Design the front member of a glazed chest lid. It is 370 mm long, and owners lift and tug the lid by it.

Measure from its front face, its underside and mid-length. The pane is 3 mm glass; its underside is 7 mm up and its front edge 15 mm back. The cells on show start 24.5 mm back and mustn't be covered. The side members meet it at 45° from the outside corners, with one 5 x 16 mm dowel square across each mitre, 7.5 mm up and 10.5 mm from both outer faces.

A brass catch lies flush in the underside: plate 26 x 8 x 2 mm with round ends, centred 9 mm back and 16.5 mm right of the middle, with two 2.5 x 12 screws 17 mm apart. A 50 N tug puts up to 31 N on one screw. Quantity: 200 a year.

A 20 mm width stays 4.5 mm short of the cells, and 15 mm of height leaves wood above and below the glass. The pane's slot is 3.4 mm high and 6 mm deep: the glass laps 5 mm and keeps 1 mm of room, with 4.6 mm of wood over it.

The rail is mahogany, slotted and rounded on the router, mitre-sawn and varnished. The front top edge has a 4 mm radius for the hand. The lower one has a 0.6 mm chamfer at the seam.

The dowel bores are 5.1 mm across and 8.5 mm deep. They pass 1.7 mm clear of the glass slot. The catch's recess is 2 mm deep with 0.3 mm round the plate. Its 1.75 mm pilots run 12 mm up from the underside and stop 3 mm below the top, so nothing shows. Each screw has 10 mm in wood.

CAD program (CadQuery, mm):

```python
"""Front rail."""

import cadquery as cq

LENGTH = 370
EASE = 0.6  # chamfer on both sides of the lid's seam
FIT = 0.3  # room round the catch's plate
RAIL_W, RAIL_H, RAIL_R = 20, 15, 4
SLOT_Z = 7
SLOT_W = 3.4
SLOT_DEPTH = 6
DOWEL_IN = 10.5
DOWEL_BORE = 5.1
DOWEL_HOLE = 8.5
SCREW_L = 12
PILOT = 1.75
LOCK_IN = 9  # from the rail's front face to the middle of the catch
PLATE_W = 8
PLATE_T = 2
CATCH_X = 16.5
CATCH_L = 26
CATCH_PITCH = 17


def pair(pitch, x=0, y=0):
    return [(x - pitch / 2, y), (x + pitch / 2, y)]


def recess(origin, length, width, depth, screws):
    """The room for a brass plate above the origin, with the pilots of its screws."""
    return (
        cq.Workplane("XY", origin=origin)
        .slot2D(length + 2 * FIT, width + 2 * FIT)
        .extrude(depth)
        .pushPoints(screws)
        .circle(PILOT / 2)
        .extrude(SCREW_L)
    )


def mitred(bar, length):
    """Cuts both ends at 45 degrees, to `length` at y = 0 and shorter toward +y."""
    plan = (
        cq.Workplane("XY")
        .polyline([
            (-length / 2, 0),
            (length / 2, 0),
            (length / 2 - RAIL_W, RAIL_W),
            (-length / 2 + RAIL_W, RAIL_W),
        ])
        .close()
        .extrude(RAIL_H)
    )
    return bar.intersect(plan)


def dowel_planes(length):
    return [
        cq.Plane(origin=(side * (length / 2 - DOWEL_IN), DOWEL_IN, RAIL_H / 2), normal=(-side, -1, 0))
        for side in (-1, 1)
    ]


def rail(length):
    bar = (
        cq.Workplane("YZ")
        .moveTo(EASE, 0)
        .lineTo(RAIL_W, 0)
        .lineTo(RAIL_W, SLOT_Z)
        .lineTo(RAIL_W - SLOT_DEPTH, SLOT_Z)
        .lineTo(RAIL_W - SLOT_DEPTH, SLOT_Z + SLOT_W)
        .lineTo(RAIL_W, SLOT_Z + SLOT_W)
        .lineTo(RAIL_W, RAIL_H)
        .lineTo(RAIL_R, RAIL_H)
        .tangentArcPoint((0, RAIL_H - RAIL_R), relative=False)
        .lineTo(0, EASE)
        .close()
        .extrude(length / 2, both=True)
    )
    part = mitred(bar, length)
    for plane in dowel_planes(length):
        part = part.cut(cq.Workplane(plane).circle(DOWEL_BORE / 2).extrude(DOWEL_HOLE))
    return part


result = rail(LENGTH).cut(
    recess((CATCH_X, LOCK_IN, 0), CATCH_L, PLATE_W, PLATE_T, pair(CATCH_PITCH))
)
```
